Joins the tilting part of a robot's wrist to its last reducer, and carries that reducer's motor.

- Datum: the tilt housing's front face; x forward. The housing has a 140 mm bore and 12 M8 threads on a 172 mm circle.
- Reducer: flange 190 mm across, seated at x 61, with holes to match those threads. Its body, 154 mm across and with an O-ring round it, reaches 25 mm back from the flange; its gears reach back to x 20, within 130 mm.
- Motor: flange seated at x −12, facing forward; pilot 70 mm, with an O-ring round it; four M6 on a 104 mm circle.
- Loads: 1.3 kN m of twist and 3.1 kN m of bending at peak.
- The reducer's oil must stay in and be changeable; wash-down must stay out (IP67).
- It swings between fork arms 200 mm apart.
- A 30 × 16 mm mark plate is glued to its rim.
- 1,000 a year.

Everything here is round and on one axis, so the nose is turned from steel tube. The ring is 190 mm outside and 154 mm inside, and the 9 mm screw holes leave only 4.5 mm of wall on either side. That is why I take C45 and not a casting. Long M8 screws clamp reducer, nose and housing in one go.

Behind the reducer's seat the bore narrows to 132 mm, which clears its gears. A web 21 mm thick closes the rear, with a 70 mm bore for the motor's pilot. The motor's threads are blind, so no oil passes them.

A spigot of 139.94 mm centres the nose in the housing, and an O-ring in its groove keeps the water out.

Between the fork arms there are 5 mm free on each side. So the two oil plugs, on opposite sides, are taper plugs that lie below the skin. A milled flat takes the mark plate.

The part in CadQuery (millimetres):

```python
"""Nose. Z points forward, as the brief's x does, and the tilt housing's front face lies at z = 75."""

import cadquery as cq

CORD = 2.5  # O-rings
PITCH = {6: 1, 14: 1.5}  # the fine ones are for plugs and glands
TAPER_PLUG = (14, 10)  # DIN 906: thread and length
MOTOR_CIRCLE, MOTOR_SCREW = 104, 6
REDUCER_CIRCLE = 172
REDUCER_FLANGE_TO, REDUCER_HEIGHT, REDUCER_TO_MOTOR = 35, 60, 48
TILT_FRONT = 75
NOSE_FRONT = 136
TURN_OUT = NOSE_FRONT + REDUCER_FLANGE_TO
TURN_MOTOR_SEAT = TURN_OUT - REDUCER_HEIGHT - REDUCER_TO_MOTOR
NOSE_RADIUS = 95
SPIGOT_RADIUS = 69.97
NOSE_RING = 68  # an O-ring in its spigot seals it to the tilt housing
ZERO_MARK = (93.5, 0, 113)
DRILL_POINT = 0.3  # height of a 118 degree point, in diameters


def o_ring_groove(r, middle):
    """It squeezes the cord by a fifth."""
    root, width = round(r) - 0.8 * CORD, 1.4 * CORD
    return [(r, middle - width / 2), (root, middle - width / 2), (root, middle + width / 2), (r, middle + width / 2)]


def tap_drill(d):
    return round(d - PITCH[d] + 0.01, 1)


def cutter(d, depth, tap=False):
    """What one hole takes away; it enters at the origin and goes down along Z."""
    r = d / 2
    core = tap_drill(d) / 2 if tap else r
    deep = depth + (3 * PITCH[d] if tap else 0)
    step = [(r, -depth), (core, -depth)] if tap else []
    profile = [(0, 1), (r, 1), *step, (core, -deep), (0, -deep - 2 * core * DRILL_POINT)]
    return cq.Workplane("XZ").polyline(profile).close().revolve(360, (0, 0, 0), (0, 1, 0))


NOSE = [
    (35, TURN_MOTOR_SEAT + 0.5), (35.5, TURN_MOTOR_SEAT),
    (SPIGOT_RADIUS - 1, TURN_MOTOR_SEAT), (SPIGOT_RADIUS, TURN_MOTOR_SEAT + 1),
    *o_ring_groove(SPIGOT_RADIUS, NOSE_RING),
    (SPIGOT_RADIUS, TILT_FRONT),
    (NOSE_RADIUS - 1, TILT_FRONT), (NOSE_RADIUS, TILT_FRONT + 1),
    (NOSE_RADIUS, NOSE_FRONT - 1), (NOSE_RADIUS - 1, NOSE_FRONT),
    (78, NOSE_FRONT), (77, NOSE_FRONT - 1),
    (77, 109), (66, 109), (66, 84), (35, 84),
]

piece = cq.Workplane("XZ").polyline(NOSE).close().revolve(360, (0, 0, 0), (0, 1, 0))

# seat of the zero plate
piece = piece.cut(cq.Workplane("XY").box(8, 60, 24, centered=(False, True, True)).translate(ZERO_MARK))

# reducer screws
piece = (
    piece.faces(">Z").workplane(origin=(0, 0, NOSE_FRONT))
    .polarArray(REDUCER_CIRCLE / 2, 15, 360, 12)
    .hole(9)
)

# taper plugs, which lie below the skin, and their oil ways
port = cutter(TAPER_PLUG[0], TAPER_PLUG[1] + 5, tap=True).union(cutter(8, 32))
port = port.rotate((0, 0, 0), (0, 1, 0), 90).translate((NOSE_RADIUS, 0, 97))
for angle in (60, 240):
    piece = piece.cut(port.rotate((0, 0, 0), (0, 0, 1), angle))

# motor screws
screw = cutter(MOTOR_SCREW, 13, tap=True)
screw = screw.rotate((0, 0, 0), (1, 0, 0), 180).translate((MOTOR_CIRCLE / 2, 0, TURN_MOTOR_SEAT))
for angle in (45, 135, 225, 315):
    piece = piece.cut(screw.rotate((0, 0, 0), (0, 0, 1), angle))

result = piece
```
